Your part carries the right edge of a cooking station's deck above the inverter bay, and closes that bay in front of and behind the side panel. Datum: y from the front, z from the floor; its outer face lies at x = 527 from the middle.

- Below: tray top at z = 646.5, ending at y = 705; then the rear bay's roof at z = 656.5.
- Above: a 2 mm channel under the deck, its underside at z = 831.5, from y = 158 to 770; your top edge is welded to it. The deck's front slopes at 45° from (0, 690) to (145, 835), 1.5 thick.
- Behind: a corner post closes the side from y = 705, up to z = 802.5; rear cover at y = 802.
- Side panel, bolted on outside: M4 at (687, 795) and (102, 732). Its baffles reach inward through y 203 to 683, z 668 to 778, and hot air leaves there.

Allow 300 N down on the top edge. We build 300 a year.

The part must be a beam and a wall at once, with a large hole for air. A flat 1.5 mm 304 plate on edge does this, cut by laser with two small feet folded in.

The window runs from y = 80 to 687 and up to z = 780, so its straight edges clear the baffles by 4 mm at the rear and 2 mm at the top. Its upper rear corner has a radius of only 4 mm, which clears the baffle's square corner at (683, 778) by 2 mm; a 10 mm radius, as at the window's other corners, would touch it. Above the window a band 51.5 mm deep is left. The slope has nothing under it until y = 80, so the beam spans the window's whole 607 mm: 300 N at its middle gives 45.5 N m, and 45 500 / 663 = 69 MPa, a third of 304's yield. Left free, so thin a strip would buckle sideways at about 150 N; the weld along its top edge to the channel holds it upright, and must not be left out.

At the front the band follows the 45° slope, about 2 mm inside the deck's sheet. Below the band the plate stays solid ahead of y = 80 and from y = 687 to 725, where it laps the corner post. That closes the bay where no panel covers it.

The feet turn 20 mm inward on the tray for welding. The panel's M4 nuts are pressed into the band, since nobody can hold a loose nut behind it.

CAD program (CadQuery, mm):

```python
"""Right side frame. Carries the deck's edge and the top of the side panel, and closes the inverter bay before and behind the panel."""

import cadquery as cq

SHEET = 1.5
THICK = 2
M3 = 3
M4 = 4
M5 = 5
M6 = 6
CLINCH = {M3: 4.2, M4: 5.4, M5: 6.4, M6: 8.7}
DEPTH = 805
TOP = 835
FASCIA = 145
TRAY = 645
CEILING = TOP - SHEET
TRAY_TOP = TRAY + SHEET
FRAME = 527  # the side panels lie on this
POST_DEEP = 30
BAY = 705  # the rear service bay begins
ROOF = TRAY_TOP + 10  # the bay's roof stands above the tray, so that its wall is a dam
BACK = DEPTH - SHEET - 1.5  # the rear cover lies on this, and reaches up behind the deck's skirt
PANEL_SCREWS = [(38, 114), (694, 114), (687, 795), (102, 732)]

low, knee, band, top, rise = TRAY_TOP + 0.5, TRAY_TOP + 12, 780, CEILING - THICK, TOP - FASCIA - 5
front, rear, nose = (POST_DEEP + 4, 80), (BAY - 18, BAY - 8), 2 * SHEET + 1

frame = (
    cq.Workplane("YZ", origin=(FRAME - SHEET, 0, 0))
    .polyline([
        (nose, low), (front[0] - 2, low), (front[0] - 2, knee), (front[1], knee),
        (front[1], 680), (180, band), (rear[0], band), (rear[0], knee),
        (rear[1] + 2, knee), (rear[1] + 2, low), (BAY - 0.5, low), (BAY - 0.5, ROOF + 0.5),
        (BAY + 20, ROOF + 0.5), (BAY + 20, band), (BACK - 2, band), (BACK - 2, top),
        (top - rise, top), (nose, nose + rise),
    ])
    .close()
    .pushPoints(PANEL_SCREWS[2:])
    .circle(CLINCH[M4] / 2)
    .extrude(SHEET)
)

# the radius of 4 clears the baffle's square corner
for y, z, radius in [(front[1], 680, 10), (180, band, 10), (rear[0], band, 4), (BAY + 20, band, 10)]:
    corner = cq.selectors.NearestToPointSelector((FRAME - SHEET / 2, y, z))
    frame = frame.edges("|X").edges(corner).fillet(radius)

# folded feet, with an inside radius of SHEET
for start, end in (front, rear):
    foot = (
        cq.Workplane("XZ", origin=(0, start, 0))
        .moveTo(FRAME - 20, TRAY_TOP)
        .lineTo(FRAME - 2 * SHEET, TRAY_TOP)
        .tangentArcPoint((FRAME, TRAY_TOP + 2 * SHEET), relative=False)
        .lineTo(FRAME, knee)
        .lineTo(FRAME - SHEET, knee)
        .lineTo(FRAME - SHEET, TRAY_TOP + 2 * SHEET)
        .tangentArcPoint((FRAME - 2 * SHEET, TRAY_TOP + SHEET), relative=False)
        .lineTo(FRAME - 20, TRAY_TOP + SHEET)
        .close()
        .extrude(start - end)
    )
    frame = frame.union(foot)

result = frame
```
